- Closes one end of a heavy belt axis and holds its idler. Datum: the profile's end face and underside.
- Profile: 116 x 51.7 mm, with M6 threads on 100 x 36 mm, the lower pair 10 mm up; slot on top 30 mm wide.
- Pulley: 81 mm across, from 11 to 42 mm high, upright axis 47 mm from the datum.
- Its 20 mm axle must shift 3 mm either way for belt tension. Two M5 screws at 5.5 and 50.5 mm height pull it outward.
- Axle load: up to 3560 N toward the profile.
- A 40 mm steel cover band, level with the profile's top, is clamped here; two rubber buffers face the carriage.
- An end plate closes the outer end.
- A 40 mm plastic blanking cap, pressed into the top over the axle, shuts the opening there.
- Dust and splashes; 600 a year.

The belt pulls this housing against the profile, so its walls work in compression and the four long M6 screws mainly keep it in place. A tube suits that. I extrude it in 6063, 116 x 56.5 mm, with an 86 x 33 mm tunnel and the screw passages already in the die. The pulley has 2.5 mm at its sides and 1 mm above and below.

The body is 102 mm long, and the pulley still clears the outer end when drawn fully back. An axle slot, 20.1 x 26.1 mm, is cut from above through the upper wall and into the lower one in one set-up, so both halves line up. It stops 1.5 mm above the underside, which keeps the axle in.

The blank is sawn longer and milled back to leave a tongue, 29.4 mm wide and 11 mm long. It fills the slot's end, and carries the band's clamp and the buffers.

CAD program (FreeCAD, mm):

```python
"""Wide idler housing."""

import math
import FreeCAD as App
import Part
from FreeCAD import Vector

X = Vector(1, 0, 0)
Z = Vector(0, 0, 1)
PITCH = {3: 0.5, 4: 0.7, 5: 0.8, 6: 1, 8: 1, 24: 1}  # M8 and M24 are fine threads
POINT, RUN_OUT = 140, 1.75  # drill point; pitches of drilled hole under a tap


def grid(a, b):
    return [(u, v) for u in a for v in b]


def both(v):
    return (-v, v)


WIDE_DECK = 51.7
WIDE_W = 116
WIDE_R = 4
WIDE_PORTS = grid(both(50), (10, 46))
HOUSING_L = 102
HOUSING_H = 56.5
WIDE_IDLER_X = 47
TUNNEL_W, TUNNEL_Z, TUNNEL_TOP, TUNNEL_R = 86, 10, 43, 4
TONGUE_L, TONGUE_W = 11, 29.4  # reaches into the slot, under the band clamp
WIDE_CLAMP_L = 10
WIDE_CLAMP_Y = 10
WIDE_CLAMP_X = WIDE_CLAMP_L / 2 + 0.5
PLATE_SCREW_ZS = (5.5, 50.5)
WIDE_PLATE_SCREWS = grid(both(33), PLATE_SCREW_ZS)
HOUSING_PORT_D = 6.6
AXLE_BEARING = (20, 42, 12)
AXLE_Z = 1.5
AXLE_TRAVEL = 3
AXLE_PLAY = 0.1
ROUND_COVER_D = 40


def point_length(d):
    return d / 2 / math.tan(math.radians(POINT / 2))


def flat_holes(d, depth, way, at):
    return [Part.makeCylinder(d / 2, depth, Vector(*p), way) for p in at]


def blind_holes(d, depth, way, at):
    """Holes that end in a drill point."""
    points = [Part.makeCone(d / 2, 0, point_length(d), Vector(*p) + way * depth, way) for p in at]
    return flat_holes(d, depth, way, at) + points


def tapped_holes(d, depth, way, at):
    core, deep = d - PITCH[d], depth + RUN_OUT * PITCH[d]
    return flat_holes(d, depth, way, at) + blind_holes(core, deep, way, at)


def rounded_bar(w, z0, z1, r):
    """A bar as long as the housing, with its long edges rounded."""
    bar = Part.makeBox(HOUSING_L, w, z1 - z0, Vector(-HOUSING_L, -w / 2, z0))
    long_edges = [e for e in bar.Edges if e.BoundBox.XLength > HOUSING_L / 2]
    return bar.makeFillet(r, long_edges)


def axle_slot():
    r = (AXLE_BEARING[0] + AXLE_PLAY) / 2
    x0, x1 = -WIDE_IDLER_X - AXLE_TRAVEL, -WIDE_IDLER_X + AXLE_TRAVEL
    a, b = Vector(x0, -r, AXLE_Z), Vector(x1, -r, AXLE_Z)
    c, d = Vector(x1, r, AXLE_Z), Vector(x0, r, AXLE_Z)
    outline = Part.Wire([
        Part.LineSegment(a, b).toShape(),
        Part.Arc(b, Vector(x1 + r, 0, AXLE_Z), c).toShape(),
        Part.LineSegment(c, d).toShape(),
        Part.Arc(d, Vector(x0 - r, 0, AXLE_Z), a).toShape(),
    ])
    return Part.Face(outline).extrude(Z * (HOUSING_H - AXLE_Z))


housing = rounded_bar(WIDE_W, 0, HOUSING_H, WIDE_R)
housing = housing.cut(rounded_bar(TUNNEL_W, TUNNEL_Z, TUNNEL_TOP, TUNNEL_R))
tongue = Part.makeBox(TONGUE_L, TONGUE_W, WIDE_DECK - TUNNEL_TOP, Vector(0, -TONGUE_W / 2, TUNNEL_TOP))
housing = housing.fuse(tongue).removeSplitter()

# ports and plate screws
ports = [(-HOUSING_L, y, z) for y, z in WIDE_PORTS]
housing = housing.cut(flat_holes(HOUSING_PORT_D, HOUSING_L, X, ports))
housing = housing.cut(flat_holes(10.6, 7, X, ports))
housing = housing.cut(tapped_holes(5, 13, X, [(-HOUSING_L, y, z) for y, z in WIDE_PLATE_SCREWS]))

# band clamp and buffers on the tongue
housing = housing.cut(flat_holes(3, WIDE_DECK - TUNNEL_TOP, -Z, [(WIDE_CLAMP_X, y, WIDE_DECK) for y in both(WIDE_CLAMP_Y)]))
housing = housing.cut(blind_holes(4, 6, -X, [(TONGUE_L, y, 47) for y in both(4.7)]))

# axle, its round cover and the tension screws
housing = housing.cut(axle_slot())
housing = housing.cut(flat_holes(ROUND_COVER_D, 1.5, -Z, [(-WIDE_IDLER_X, 0, HOUSING_H)]))
housing = housing.cut(flat_holes(5.5, HOUSING_L - WIDE_IDLER_X, X, [(-HOUSING_L, 0, z) for z in PLATE_SCREW_ZS]))

result = housing.removeSplitter()
Part.show(result)
```
